Users want to write a room or desk number at each port of a 12-port panel. Datum: centre of the front of the black, powder-coated steel plate.

The labels sit in two groups of six, centred at y = 17, at 15.5 mm pitch from x = ±17.05 to ±94.55. A raised bezel ends at y = 13.5, and spring hooks reach in to y = 24.5 near x = ±100.

For wiring, the panel is clipped into its bracket face down. The labels' edges may then lie on the bracket's uprights, from y = 20.2 outward, where only 0.28 mm is free under the hooks.

The line cannot place labels singly. We need 360,000 a year, for dry rooms up to 60 °C.

Self-adhesive PET film takes a pen, sticks to the powder coat and is cheap to cut with a steel-rule die. That die likes plain outlines, so the label is a rectangle with 0.5 mm corner radii.

It measures 14.7 × 6.5 mm. At 15.5 mm pitch this leaves 0.8 mm between labels, enough to keep six of them in line on one transfer film and lay them down together. In height it runs from y = 13.75 to 20.25, just clear of the bezel and well short of the hooks.

The thickness is what the reversed panel decides: 0.2 mm fits into the 0.28 mm under the hooks, even with the label's edge caught on an upright.

The model, in CadQuery:

```python
"""Port label. The origin is the centre of its adhesive back, not the plate's datum; +Z points away from the plate."""

import cadquery as cq

LABEL_L, LABEL_W, LABEL_T, LABEL_R = 14.7, 6.5, 0.2, 0.5

result = (
    cq.Workplane("XY")
    .box(LABEL_L, LABEL_W, LABEL_T, centered=(True, True, False))
    .edges("|Z")
    .fillet(LABEL_R)
)
```
